This part joins a rotor motor and its speed controller to a 45 mm aluminium arm tube on a farm drone that works in rain and fertiliser dust; 8,000 are needed a year. From the point where the motor's upright axis crosses the tube's, the tube comes from -x and ends at x = 39, and the motor's two lugs, 58.9 mm over their outer faces, have M8 threads at x = ±24, z = 44 and bring 441 N of lift and 24 N m. The 108 x 52 controller is centred at x = -133 with M3 screws at ±50, ±17.5 from its middle, sheds 76 W at peak, takes its leads from the tube at x = -201, and has a cover 58.6 wide with M4 side screws at x = -192 and -118, z = 31; a bumper screws to the outer end at y = ±15, z = 21, and a spray-bar bracket may hang below on M5 bolts at x = -66 and 4.

Tube, controller and motor lugs lie in line, so one extruded section can serve all three: a sleeve, a flat deck over it and a channel between two cheeks. I saw it to 258 mm from 6063-T6.

An extruded bore is too inexact for a thin, even glue line. It has 0.5 mm of stock and is broached to 45.2, which leaves 0.1 mm all round for adhesive. Two M5 bolts through sleeve and tube back up the glue, and a flat keel gives them and the bracket a seat.

The cheeks are 3.5 mm thick and milled to 59 mm apart, so the lugs slide in with 0.05 mm a side. They stand up to z = 57 at the motor and are milled down to 36 beside the controller. Its heat goes through a thin pad into the deck. Between x = -174 and -80 the underside is milled away to save weight; a 44 mm collar and a 120 mm motor block still grip the tube.

The bumper shuts one end of the channel under the motor and the controller's cover the other, so without a drain rain would stand in it 11 mm deep, up to the lowered cheeks. Two 6 mm holes through the deck at x = -56, y = ±25.5 let it out; they lead into the section's side hollows, which are open below from x = -80 inward.

The part in FreeCAD (millimetres):

```python
"""Motor mount."""

import math
import FreeCAD as App
import Part
from FreeCAD import Vector

CORNERS = [(1, -1), (1, 1), (-1, 1), (-1, -1)]  # signs of x and y
SIDES = (-1, 1)  # right, left
TUBE_SEAT = 45.2
MOUNT_START, MOUNT_END, MOUNT_HALF, MOUNT_CHEEK = -218, 40, 33, 3.5
MOUNT_DECK, MOUNT_KEEL, MOUNT_LOW, MOUNT_TOP, MOUNT_R = 25, -28, 36, 57, 25.5
MOUNT_RAMP, MOUNT_EASE = (-66, -45), 12
MOUNT_WINDOW, MOUNT_WINDOW_Z = (-174, -80), 10  # between collar and motor block the tube lies bare
MOUNT_PANEL = (-4, 13, 72, 8, 0.8)  # the recess under the lug bolts: x, z, length, width, depth
MOUNT_BOLTS = (-66, 4)
MOUNT_LEAD_X = -201
MOUNT_DRAIN = (-56, 25.5, 6, 2.5)  # x, y, diameter, and the deck's thickness over the side hollows
ESC_SCREWS = (-192, -118)
ESC_SCREW_Z = 31
ESC_BOARD_X = -133
ESC_POSTS = (50, 17.5)
CAP_SCREWS = [(side * 15, 21) for side in SIDES]
LUG_BOLT_X = 24
LUG_BOLT_Z = 44
PITCH = {3: 0.5, 4: 0.7, 5: 0.8, 6: 1, 8: 1.25}
CLEAR = {3: 3.4, 4: 4.5, 5: 5.5, 6: 6.6, 8: 9}
DOWN, UP = Vector(0, 0, -1), Vector(0, 0, 1)


def four(x, y):
    return [(sx * x, sy * y) for sx, sy in CORNERS]


def mirrored(half):
    """A whole outline from its right half."""
    return half + [(-x, y) for x, y in half[::-1] if x]


def outline(points, radius=0):
    """A face in XY, with all its corners rounded by the radius."""
    points = [Vector(x, y, 0) for x, y in points]
    if not radius:
        return Part.Face(Part.makePolygon(points + points[:1]))
    corners = []
    for before, corner, after in zip(points[-1:] + points[:-1], points, points[1:] + points[:1]):
        a = (before - corner).normalize()
        b = (after - corner).normalize()
        half = a.getAngle(b) / 2
        reach = radius / math.tan(half)
        middle = corner + (a + b).normalize() * (radius / math.sin(half) - radius)
        corners.append((corner + a * reach, middle, corner + b * reach))
    edges = []
    for corner, following in zip(corners, corners[1:] + corners[:1]):
        edges.append(Part.Arc(*corner).toShape())
        edges.append(Part.LineSegment(corner[2], following[0]).toShape())
    return Part.Face(Part.Wire(edges))


def hole(at, into, d, depth):
    """A through hole's cutter, with 0.5 to spare at both ends."""
    return Part.makeCylinder(d / 2, depth + 1, at - into * 0.5, into)


def tap(at, into, d, depth):
    """A blind tapped hole's cutter: the thread, then the core drill's end."""
    core = (d - PITCH[d]) / 2
    drilled = depth + 3 * PITCH[d]
    thread = Part.makeCylinder(d / 2, depth + 0.5, at - into * 0.5, into)
    pilot = Part.makeCylinder(core, drilled, at, into)
    tip = Part.makeCone(core, 0, 0.6 * core, at + into * drilled, into)
    return thread.multiFuse([pilot, tip]).removeSplitter()


KEEL_BOLTS = [hole(Vector(x, 0, MOUNT_KEEL), UP, CLEAR[5], MOUNT_DECK - MOUNT_KEEL) for x in MOUNT_BOLTS]
ARM_LEAD = hole(Vector(MOUNT_LEAD_X, 0, MOUNT_DECK), DOWN, 25, 11)
LUG_BOLTS = [hole(Vector(x, side * MOUNT_HALF, LUG_BOLT_Z), Vector(0, -side, 0), 8.4, MOUNT_CHEEK) for side in SIDES for x in (-LUG_BOLT_X, LUG_BOLT_X)]
COVER_BOLTS = [hole(Vector(x, side * MOUNT_HALF, ESC_SCREW_Z), Vector(0, -side, 0), CLEAR[4], MOUNT_CHEEK) for side in SIDES for x in ESC_SCREWS]
ESC_TAPS = [tap(Vector(ESC_BOARD_X + x, y, MOUNT_DECK), DOWN, 3, 6.3) for x, y in four(*ESC_POSTS)]
CAP_TAPS = [tap(Vector(MOUNT_END, y, z), Vector(-1, 0, 0), 3, 9) for y, z in CAP_SCREWS]
DRAINS = [hole(Vector(MOUNT_DRAIN[0], side * MOUNT_DRAIN[1], MOUNT_DECK), DOWN, *MOUNT_DRAIN[2:]) for side in SIDES]  # let rain out of the channel, by the side hollows
MOUNT_HOLES = [*KEEL_BOLTS, ARM_LEAD, *LUG_BOLTS, *COVER_BOLTS, *ESC_TAPS, *CAP_TAPS, *DRAINS]


def mount_extrusion(length):
    """A sleeve with a keel, under a channel. It stands on XY, with the section's up along y."""
    along = Vector(0, 0, length)
    inside = MOUNT_HALF - MOUNT_CHEEK
    sleeve = Part.makeCylinder(MOUNT_R, length)
    sleeve = sleeve.common(Part.makeBox(2 * MOUNT_HALF, 2 * MOUNT_DECK, length, Vector(-MOUNT_HALF, -MOUNT_DECK, 0)))
    keel = outline(mirrored([(8, MOUNT_KEEL), (12, -20)])).extrude(along)
    rib = [(MOUNT_HALF, 19), (MOUNT_HALF + 1.5, 20), (MOUNT_HALF + 1.5, 23), (MOUNT_HALF, 24)]
    channel = outline(mirrored([(MOUNT_R - 1, -3), (MOUNT_HALF, 7), *rib, (MOUNT_HALF, MOUNT_TOP), (inside, MOUNT_TOP), (inside, MOUNT_DECK)]), 0.5).extrude(along)
    body = sleeve.multiFuse([keel, channel]).removeSplitter()
    body = body.cut(Part.makeCylinder(TUBE_SEAT / 2, length))
    for side in SIDES:
        hollow = outline([(side * y, z) for y, z in ((20.5, 22.5), (30.5, 22.5), (30.5, 8), (26, 3), (20.5, 15.5))], 1)
        body = body.cut(hollow.extrude(along))
    return body


# the section's x, y and z become y, z and x
lying = App.Placement(Vector(MOUNT_START, 0, 0), App.Rotation(Vector(1, 1, 1), 120))
mount = mount_extrusion(MOUNT_END - MOUNT_START).transformed(lying.toMatrix())

reach = MOUNT_HALF + 1
across = Vector(0, 2 * reach, 0)

# milled down beside the controller
lowered = [(MOUNT_START, MOUNT_LOW), (MOUNT_RAMP[0], MOUNT_LOW), (MOUNT_RAMP[1], MOUNT_TOP), (MOUNT_START, MOUNT_TOP)]
cheeks = Part.Face(Part.makePolygon([Vector(x, -reach, z) for x, z in lowered + lowered[:1]])).extrude(across)
bend = Vector(MOUNT_RAMP[0], 0, MOUNT_LOW)
cheeks = cheeks.makeFillet(MOUNT_EASE, [e for e in cheeks.Edges if e.CenterOfMass.distanceToPoint(bend) < 0.01])
mount = mount.cut(cheeks)

window = Part.makeBox(MOUNT_WINDOW[1] - MOUNT_WINDOW[0], 2 * reach, 4 * MOUNT_R, Vector(MOUNT_WINDOW[0], -reach, MOUNT_WINDOW_Z - 4 * MOUNT_R))
window = window.makeFillet(MOUNT_EASE, [e for e in window.Edges if e.BoundBox.YLength > 1])
mount = mount.cut(window)

x, z, length, width, depth = MOUNT_PANEL
r = width / 2
left, right = x - length / 2 + r, x + length / 2 - r
for side in SIDES:
    y = side * MOUNT_HALF - depth
    slot = Part.Wire([
        Part.LineSegment(Vector(left, y, z - r), Vector(right, y, z - r)).toShape(),
        Part.Arc(Vector(right, y, z - r), Vector(right + r, y, z), Vector(right, y, z + r)).toShape(),
        Part.LineSegment(Vector(right, y, z + r), Vector(left, y, z + r)).toShape(),
        Part.Arc(Vector(left, y, z + r), Vector(left - r, y, z), Vector(left, y, z - r)).toShape(),
    ])
    mount = mount.cut(Part.Face(slot).extrude(Vector(0, 2 * depth, 0)))

for cutter in MOUNT_HOLES:
    mount = mount.cut(cutter)

result = mount.removeSplitter()
Part.show(result)
```
